Design the base of a child's desktop robot arm. Datum: the arm's turning axis at desk level; y runs back, z up.
- Turntable: rests on a ring of 21.5 mm radius at z 42 and turns 270 degrees. Its 16 mm hub reaches below z 20; a lug 42 to 49 mm out must meet stops.
- Worm shaft: along y at x 24, z 17, with 7 mm journals. The worm, at y 0, is 14 mm across and 15.7 mm long; it thrusts 60 N either way and drives a 38 mm wheel on the hub, at z 14 to 20.
- Crank: vertical, at x 24, y 188, seated at z 34, with a 7 mm journal. Mitre gears of 16 teeth, module 1, join it to the worm shaft.
- Five lever units at x 102, 62, -22, -62, -102. Each has four tongues, 7 x 2.6 x 3 mm, 12.6 mm either side, at y 75 and 161; they stand at z 4.5.
- Mast post: 4.1 x 6.6 mm, 10 deep, at x 3.3, y 93, from z 22. A 2.2 mm screw holds it from below.
- Buffer cylinder: stands on the spine with two 2.6 mm pegs, 2.8 mm long, at x 24, y 72 and 96, from z 33.
- Hand rest: 22 mm tube across, at y 202, z 13. Its end caps have tabs, 8 mm wide and 3 mm thick, with 2.6 mm holes for pegs at x 123 and -123, y 180; the tabs' tops lie at z 14.5.

A tray closes the gearing from below. Make 60,000 a year, as light as possible.

One injection moulding in ABS holds every seat in place, and at this volume the large mould pays. The walls are 1 mm to save weight, so ribs carry the loads.

The hub turns in a sleeve that hangs from the drum's top down to z 20, kept upright by three webs. Two ribs on the drum stop the lug.

The worm's 60 N is the hardest load. Half-bearings hang on ribs at either end of the worm. A web over the worm joins them, and two struts tie them to the sleeve, so thrust and tooth force close in one cell instead of bending the thin roof. Farther back, a bulkhead ties the rear bearing to the spine's walls.

The levers stand in wells sunk to z 4.5. Each tongue has a blind seat with crush ribs, just clear elsewhere, so moulding tolerance doesn't decide the grip. The plastic enters at the middle of the deck from below, and the sprue's stub stays as a foot. As drawn, this one gate isn't enough: the plastic has over 200 mm to run to the toe and to the right-hand edge, and ABS fills a 1 mm wall for about 150 mm. Before the mould is made, it needs three more gates from below, fed by a hot runner: in the well floors at x 82 and x -62, y 100, and under the toe at x 0, y -60. No path is then over 150 mm.

CAD program (build123d, mm):

```python
"""Base."""

from math import atan2, cos, degrees, dist, hypot, pi, radians, sin, tan
from build123d import *

WALL, BASE_WALL = 1.1, 1
DRAFT = 1
BOSS_DRAFT, POST_DRAFT = 0.5, 0.7
PLAY = 0.25  # on the diameter of a running fit
BITE, SEAT_CLEAR = 0.2, 0.05  # a press fit crushes ribs or splines by twice the moulding tolerance, and is clear between them
LEAD_IN = 0.3
PEG_D = 2.6
PEG_LENGTH = 3
POST_D = 3.4
SOCKET_D = 4.6
TENON = (7, 2.6, 3)  # long, thick, deep
SCREW_CLEAR = 2.4
DRUM_D = 100
DRUM_TOP = 42
DECK_TOP, SPINE_TOP, CRANK_SEAT, BLOCK_TOP = 22, 38, 34, 17.5
DECK = [(0, 17), (54, 17), (66, 14), (103, 24), (125, 68), (130, 118), (125, 162), (123, 179.6), (0, 179.6)]
DECK_LEAN = (18, 18, 18, 6, 6, 6, 6, 2)  # of each side of DECK, from the front round to the back
NOSE = [(-75, 35, 4), (-67, 37.5, 7), (-50, 41.5, 12), (-22, 49.5, 17.5), (0, 54.5, 20), (20, 56, 21), (30, 56.2, 21.2)]  # y, half width, height
SPINE_X, SPINE_WIDTH, SPINE_END = 24, 32, 215
WELLS = [[(44, 58), (116, 58), (119.6, 100), (119.6, 175), (44, 175)], [(-4.2, 58), (-4.2, 175), (-119.6, 175), (-119.6, 100), (-116, 58)]]
WELL_FLOOR = 4.5
SPINE_BAYS = [(96, 80), (150.5, 21)]  # middle and length
BASE_SPRUE = (2.5, 101)
REST_D = 22
REST_Y = 202
REST_Z = 13
HALF_WIDTH = 131  # over the caps of the hand rest
REST_TAB = (123, 180)
BUFFER_AT, BUFFER_BED, BUFFER_PEGS = (68, 41.3), 33, (4, 28)
MAST_AT = (1.5, 95)
MAST_OFFSET = -9
MAST_WIDTH = 26
MAST_POST, MAST_SEAT = (4.1, 6.6), 10  # the section of its foot, and how deep it stands in the deck
MAST_RAILS = [MAST_OFFSET + side * (MAST_WIDTH / 2 - 2.2) for side in (-1, 1)]
MAST_FOOT = (MAST_AT[0] + MAST_RAILS[1], MAST_AT[1] + (TENON[1] - MAST_POST[1]) / 2)
CRANK_Y = 188
MODULE = 1
WHEEL_FACE = 6
WORM_D = 12
WORM_TURNS = 5
MITRE_TEETH = 16
SHAFT_Z = 17
JOURNAL_D = 7
WORM_HALF = WORM_TURNS * pi * MODULE / 2
WHEEL_HUB_D = 16
HUB_PLAY = 0.15
BASE_TURN = 270
SADDLES = (-WORM_HALF - 0.97, WORM_HALF + 0.97, CRANK_Y - MITRE_TEETH * MODULE / 2 - 2)  # the first two leave the worm 0.15 of end float
TRAY_PEGS = [(SPINE_X, -15.5), (SPINE_X + 5, 15), (SPINE_X - 10, SADDLES[2]), (SPINE_X + 10, SADDLES[2])]  # each stands next to a saddle
TRAY_BOSS = 8
LEVERS = {"claw": (102, 26), "roll": (62, 19), "elbow": (-22, 19), "tilt": (-62, -13.5), "shoulder": (-102, -1.5)}  # place across the deck, lean
LEVER_PIVOT = (147, 10)
RAIL_Z = 11.3
TRACK_TENONS = (-72, 14)


def polar(r, angle, centre=(0, 0)):
    return centre[0] + r * cos(radians(angle)), centre[1] + r * sin(radians(angle))


def bearing(a, b):
    return degrees(atan2(b[1] - a[1], b[0] - a[0]))


def rect(x0, y0, x1, y1, r=0):
    return [(x0, y0, r), (x1, y0, r), (x1, y1, r), (x0, y1, r)]


def slot(x, y, w, h, r=0):
    return rect(x - w / 2, y - h / 2, x + w / 2, y + h / 2, r)


def both_sides(half):
    """An outline that is symmetric about x = 0, from its right half."""
    return half + [(-x, *rest) for x, *rest in reversed(half) if x]


def outline(points, inset=0.0, z=0.0):
    """The sketch through corners (x, y) or (x, y, radius) at height z, drawn in by inset: one for all sides, or one for each."""
    insets = inset if isinstance(inset, list) else [inset] * len(points)
    corners = [Vector(p[0], p[1], z) for p in points]
    hand = 1 if sum(a.cross(b).Z for a, b in zip(corners, corners[1:] + corners[:1])) > 0 else -1
    bends = []
    for k, corner in enumerate(corners):
        come, go = (corner - corners[k - 1]).normalized(), (corners[(k + 1) % len(corners)] - corner).normalized()
        turn = atan2(come.cross(go).Z, come.dot(go))
        corner += (go * insets[k - 1] - come * insets[k]) * (hand / sin(turn)) if abs(turn) > 1e-6 else Vector(0, 0, hand).cross(go) * insets[k]
        if len(points[k]) > 2 and points[k][2]:
            r = max(points[k][2] - insets[k] * (1 if turn * hand > 0 else -1), 0.2)
            leg = r * tan(abs(turn) / 2)
            bends.append((corner - come * leg, corner + (go - come).normalized() * (r / cos(turn / 2) - r), corner + go * leg))
        else:
            bends.append((corner,))
    edges = []
    for bend, after in zip(bends, bends[1:] + bends[:1]):
        edges += [Edge.make_three_point_arc(*bend)] if len(bend) > 1 else []
        edges += [Edge.make_line(bend[-1], after[0])] if (after[0] - bend[-1]).length > 1e-6 else []
    return Face(Wire(edges))


def prism(points, z0, z1, inset=0.0, draft=DRAFT, edge=0.0, bevel=(0, 0), at=Plane.XY):
    """A sketch drawn from z0 to z1, leaning in by the draft. Its far edge is rounded, only broken if that is 1 or less, or bevelled (high, wide)."""
    edge, bevel = (0, (0.6 * edge, 0.6 * edge)) if 0 < edge <= 1 else (edge, bevel)
    way, lean = (1 if z1 > z0 else -1), tan(radians(draft))
    knee = z1 - way * bevel[0]
    levels = [(z0, inset), (knee, inset + lean * abs(knee - z0))]
    levels += [(z1, levels[1][1] + bevel[1])] if bevel[0] else []
    solid = Solid.make_loft([outline(points, i, z).outer_wire() for z, i in levels], ruled=True)
    if edge:
        solid = solid.fillet(edge, solid.faces().sort_by(Axis.Z)[-1 if way > 0 else 0].edges())
    return at * solid


def turned(profile, axis=Axis.Z, at=(0, 0, 0)):
    """A profile of (radius, place along the axis) or (radius, place, corner radius), revolved about Z or X."""
    section = Plane.XZ * outline(profile) if axis == Axis.Z else outline([(p[1], p[0], *p[2:]) for p in profile])
    return Pos(*at) * Solid.revolve(section, 360, axis)


def post(spot, d, z0, z1, draft=BOSS_DRAFT, tip=0.0, at=Plane.XY):
    """A round post, or the pin that cores a hole: d across at z0, with a chamfer at its tip."""
    way, r = (1 if z1 > z0 else -1), d / 2 - abs(z1 - z0) * tan(radians(draft))
    end = [(r, z1 - way * tip), (r - tip, z1)] if tip else [(r, z1)]
    return at * turned([(0, z0), (d / 2, z0), *end, (0, z1)], at=(*spot, 0))


def hole(spot, d, z0, z1, lead=LEAD_IN, at=Plane.XY):
    """A seat from its mouth at z0, with a lead-in, and without draft."""
    way = 1 if z1 > z0 else -1
    return at * turned([(0, z0 - way * 0.1), (d / 2 + lead + 0.1, z0 - way * 0.1), (d / 2, z0 + way * lead), (d / 2, z1), (0, z1)], at=(*spot, 0))


def cut(*tools):
    add(list(tools), mode=Mode.SUBTRACT)


def pad(*sizes, **named):
    add(prism(*sizes, **named))


def pocket(*sizes, **named):
    cut(prism(*sizes, **named))


def peg(spot, d, z0, z1, at=Plane.XY):
    """A peg with a lead-in and six sharp splines, which crush in a round hole of d and spare its wall."""
    return prism([polar((d + BITE) / 2 * (0.75 if k % 2 else 1), 30 * k, spot) for k in range(12)], z0, z1, draft=0, bevel=(0.4, LEAD_IN), at=at)


def crush_rib(spot, angle, z0, z1):
    """A sharp rib that a plug's face meets at spot, where the face runs along angle with the plug on its left."""
    return Pos(*spot) * Rot(0, 0, angle) * prism([(0, BITE / 2), (-0.6, BITE / 2 - 0.6), (0.6, BITE / 2 - 0.6)], min(z0, z1) - 1, max(z0, z1) + 1, draft=0)


def seat(points, z0, z1, counts=(1,), draft=BOSS_DRAFT, at=Plane.XY):
    """The room for a plug of that outline, from its mouth at z0: just clear of it, with a lead-in, and so many crush ribs on each side."""
    way, ribs = (1 if z1 > z0 else -1), []
    for k, (a, b) in enumerate(zip(points, points[1:] + points[:1])):
        count = counts[k % len(counts)]
        ribs += [crush_rib(polar(dist(a, b) * (i + 0.5) / count, bearing(a, b), a[:2]), bearing(a, b), z0, z1) for i in range(count)]
    return at * (prism(points, z1, z0, -SEAT_CLEAR, -draft) - ribs + prism(points, z0 + way * 0.5, z0, BITE * 0.6, -40))


def pegs(spots, root, face=0.0, d=PEG_D):
    """Posts from a wall at root to the joint face, each with a peg beyond it."""
    way = 1 if face > root else -1
    foot = (POST_D + d - PEG_D) + 2 * abs(face - root) * tan(radians(POST_DRAFT))
    add([post(spot, foot, root, face, POST_DRAFT) for spot in spots] + [peg(spot, d, face, face + way * (PEG_LENGTH - 0.2)) for spot in spots])


def mortises(spots, top, size=TENON):
    """Blind seats for tenons, sunk into a face at top, each in its own boss."""
    shape = slot(0, 0, size[1], size[0])
    boss, room = prism(shape, top - 0.5, top - size[2] - 1, -WALL - 0.1, BOSS_DRAFT), seat(shape, top, top - size[2], (0 if size[1] == TENON[1] else 1, 2))
    add([Pos(*spot) * boss for spot in spots])
    cut(*[Pos(*spot) * room for spot in spots])


def bush(spot, d, z0, z1, wall=WALL):
    """A sleeve from a wall's outer face at z0 to z1, bored through."""
    add(post(spot, d + 2 * wall + 0.3, z0 + (0.5 if z1 > z0 else -0.5), z1, DRAFT))
    cut(post(spot, d + 0.02 * abs(z1 - z0), z0, z1, 0.5 if abs(z1 - z0) > 3.5 else 0), hole(spot, d, z0, z1))


def deck_form(w, proud=0.0):
    """The wings; proud: how far a panel stands out from them."""
    sides = DECK[1:-1] + [(-x, y) for x, y in reversed(DECK[1:-1])]
    leans = [*DECK_LEAN[1:], *reversed(DECK_LEAN[:-1])]
    bevels, skin = [3 if 3 < lean < 10 else 0.8 for lean in leans], w - proud
    drawn_in = lambda z, bevel: [skin / cos(radians(lean)) + z * tan(radians(lean)) + bevel * b for lean, b in zip(leans, bevels)]
    levels = [(-w, 0), (DECK_TOP - 2 - skin / 2, 0), (DECK_TOP - skin, 1 - skin / 5)]
    return Solid.make_loft([outline(sides, drawn_in(z, bevel), z).outer_wire() for z, bevel in levels], ruled=True)


def nose_form(w):
    """The sloping toe, with a raised band along each edge and a ledge at its foot, which run on past the drum."""
    sections = []
    for k, (y, half, high) in enumerate(NOSE):
        foot = [(half - w, -w)] if w else [(half + 0.5, 0), (half + 0.5 - 0.03 * high, 0.3 * high), (half - 0.03 * high - 0.03, 0.3 * high + 0.3)]
        shoulder = [*foot, (half - w - 0.1 * high, high - 1.6 - w / 2)]
        crown = [(half - 0.1 * high - 2.6, high - w)] if w else [(half - 0.1 * high - 2, high + 0.5), (half - 0.1 * high - 4.4, high + 0.5), (half - 0.1 * high - 5, high)]
        sections.append(Wire.make_polygon([(x, y + (0.05 * z + w if k == 0 else 0), z) for x, z in both_sides(shoulder + crown)]))
    return Solid.make_loft(sections, ruled=True)


def base_form(w):
    """The base's outside for w = 0; the room under it for w = BASE_WALL."""
    r, x0, x1 = DRUM_D / 2, SPINE_X - SPINE_WIDTH / 2, SPINE_X + SPINE_WIDTH / 2
    with BuildPart() as form:
        add([deck_form(w), nose_form(w)])
        add(post((0, 0), DRUM_D + 0.8 - 2 * w, -w, DRUM_TOP - 0.1 - w, DRAFT, 0.5))
        add(post((0, 0), DRUM_D + 2.8 - 2 * w, -w, 29 - w, DRAFT, 0.9) & prism(both_sides([(47.5, -4), (44.5, 29.5, 6)]), 15, 60, w, BOSS_DRAFT, at=Plane.XZ))
        pad(rect(-38, 5, r - 1, 57, 12), DECK_TOP - 3, SPINE_TOP - 0.5 - w, w * 1.15 - 1, 28)
        pad(rect(x0 - 0.6, 20, x1 + 0.6, CRANK_Y - 23, 2), -w, SPINE_TOP - w, w, bevel=(1, 1))
        pad([(x0, 150), (x1, 150), (x1, SPINE_END, 6), (x0, SPINE_END, 6)], -w, CRANK_SEAT - w, w, bevel=(1, 1))
        for side in (1, -1):
            add(deck_form(w, 0.6) & Pos(side * 83, 21.5) * Rot(0, 0, side * 15.1) * prism(slot(0, 0, 32, 26), -w, DECK_TOP + 2, w))
            pad(slot(side * (HALF_WIDTH - 12), 175, 24, 23, 1.5), -w, BLOCK_TOP - w, w, bevel=(0.8, 0.8))
            add(Pos(side * 84, 21.8) * Rot(0, 0, side * 15.1) * prism(slot(0, 0, 27, 4.6), 18, 9 - w, -w), mode=Mode.SUBTRACT)
        for well in WELLS:
            pocket(well, DECK_TOP + 0.5, WELL_FLOOR - w, -w)
        for y, long in SPINE_BAYS:
            pocket(slot(SPINE_X, y, 21, long, 2), SPINE_TOP + 1, BUFFER_BED - w, -w)
    return form.part


def saddle(y, z0):
    """A rib from z0 to the shaft's height, with half a bearing in it."""
    way = 1 if z0 < SHAFT_Z else -1
    rib = prism(slot(SPINE_X, y, JOURNAL_D + 4.4, 2), z0, SHAFT_Z - way * 0.03, draft=BOSS_DRAFT)
    return rib - post((SHAFT_Z, SPINE_X), JOURNAL_D + PLAY, y - 2, y + 2, 0, at=Plane.ZX)


def saddle_web(side_view, z0, z1):
    """A rib under or over the shaft, which backs the worm's saddles against its thrust."""
    return prism(slot(SPINE_X, 0, 1.5, 100), z0, z1, draft=BOSS_DRAFT) & prism(side_view, SPINE_X - 2, SPINE_X + 2, draft=0, at=Plane.YZ)


top, sleeve_end = DRUM_TOP - 0.1, SHAFT_Z + WHEEL_FACE / 2 + 0.2
stop = (360 - BASE_TURN) / 2
with BuildPart() as base:
    add(base_form(0))
    add([deck_form(0, 0.7) & Pos(side * DECK[3][0], DECK[3][1]) * Rot(0, 0, side * 16) * prism(slot(-side * 1.2, 2, 2.6, 14), 0, DECK_TOP - 1) for side in (1, -1)])
    cut(base_form(BASE_WALL))
    # Rails along the spine, and panels on the wings and the toe
    for side in (1, -1):
        pad(rect(SPINE_X + side * 12.6, 54, SPINE_X + side * 14.4, CRANK_Y - 25.5), SPINE_TOP - 0.5, SPINE_TOP + 0.8, bevel=(0.4, 0.4))
        add(Pos(side * 70, 42) * Rot(0, 0, side * 12) * prism(slot(0, 0, 28, 9, 1), DECK_TOP - 0.5, DECK_TOP + 0.5, bevel=(0.4, 0.4)))
    add(prism(slot(0, -60, 26, 11, 1), -0.5, 0.5, bevel=(0.4, 0.4), at=Plane((0, 0, 26.7), x_dir=(1, 0, 0), z_dir=(0, -5, 17))).moved(Pos(0, -1, -0.25)))
    # The turntable's sleeve, three webs that keep it upright, and the two ribs that end its turn
    add(post((0, 0), WHEEL_HUB_D + 3.4, top - 0.5, sleeve_end))
    web = prism(rect(9, -0.6, DRUM_D / 2 - 1, 0.6), top - 0.6, sleeve_end, draft=BOSS_DRAFT) & prism([(0, top), (0, top - 17), (DRUM_D / 2, top - 4.5), (DRUM_D / 2, top)], -1, 1, draft=0, at=Plane.XZ)
    add([Rot(0, 0, angle) * web for angle in (60, 180, 300)])
    cut(post((0, 0), WHEEL_HUB_D + HUB_PLAY, sleeve_end, top + 1, POST_DRAFT))
    for side in (1, -1):
        add(Rot(0, 0, 90 + side * stop) * prism(rect(41, -side * 1.1, 47.5, -side * 2.7), top - 0.5, top + 2.8, draft=0))
    # The crank's bearing, the shaft's upper saddles and the tray's pegs
    bush((SPINE_X, CRANK_Y), JOURNAL_D + PLAY, CRANK_SEAT, SHAFT_Z + MITRE_TEETH * MODULE / 2 + 0.2)
    add([saddle(y, (top if y < 50 else CRANK_SEAT) - 0.6) for y in SADDLES])
    # Webs close the worm's saddles and the sleeve into one cell, and a bulkhead ties the rear saddle to the spine's walls
    over_worm, over_journal, end, front = SHAFT_Z + WORM_D / 2 + MODULE + 0.7, SHAFT_Z + 4.2, SADDLES[1], TRAY_PEGS[0][1]
    add(saddle_web([(front, top), (front, over_journal), (-end, over_journal), (-end, over_worm), (end, over_worm), (end, over_journal), (1.2 * end, over_journal), (2 * end, top)], top - 0.6, SHAFT_Z))
    strut = prism(rect(9, -0.6, hypot(SPINE_X - 5, end), 0.6), top - 0.6, over_journal, draft=BOSS_DRAFT)
    add([Rot(0, 0, bearing((0, 0), (SPINE_X - 5, y))) * strut for y in SADDLES[:2]])
    pad(slot(SPINE_X, SADDLES[2], SPINE_WIDTH - 1.8, 1.2), CRANK_SEAT - 0.8, over_journal, draft=BOSS_DRAFT)
    for spot, ceiling in zip(TRAY_PEGS, (top, top, CRANK_SEAT, CRANK_SEAT)):
        pegs([spot], ceiling - 0.6, TRAY_BOSS)
    add(post(BASE_SPRUE, 3.8, DECK_TOP - 0.5, 0))  # the sprue's stub, which stays as a foot
    # Seats for the tracks, the mast and the buffer
    mortises([(x + side * (RAIL_Z + TENON[1] / 2), LEVER_PIVOT[0] + t) for x, _ in LEVERS.values() for side in (1, -1) for t in TRACK_TENONS], WELL_FLOOR)
    mortises([MAST_FOOT], DECK_TOP, (*MAST_POST[::-1], MAST_SEAT))
    cut(post(MAST_FOOT, SCREW_CLEAR, DECK_TOP - MAST_SEAT + 1, 0, 0))
    for y in BUFFER_PEGS:
        add(post((SPINE_X, BUFFER_AT[0] + y), SOCKET_D + 0.3, BUFFER_BED - 0.5, BUFFER_BED - 4.2))
        cut(hole((SPINE_X, BUFFER_AT[0] + y), PEG_D, BUFFER_BED, BUFFER_BED - 3.2))
    # The hand rest passes under the spine, and its caps' tabs under the corner blocks
    half = REST_D / 2 + 0.1
    pocket([(REST_Y - half - 0.4, -1), (REST_Y + half + 0.4, -1), (REST_Y + half, REST_Z + half, half - 0.2), (REST_Y - half, REST_Z + half, half - 0.2)], 0, 50, draft=0, at=Plane.YZ)
    for side in (1, -1):
        pocket(slot(side * REST_TAB[0], 186, 9.2, 5), -1, REST_Z + 1.6)
        pegs([(side * REST_TAB[0], REST_TAB[1])], BLOCK_TOP - 0.6, REST_Z + 1.5)

result = base.part
```
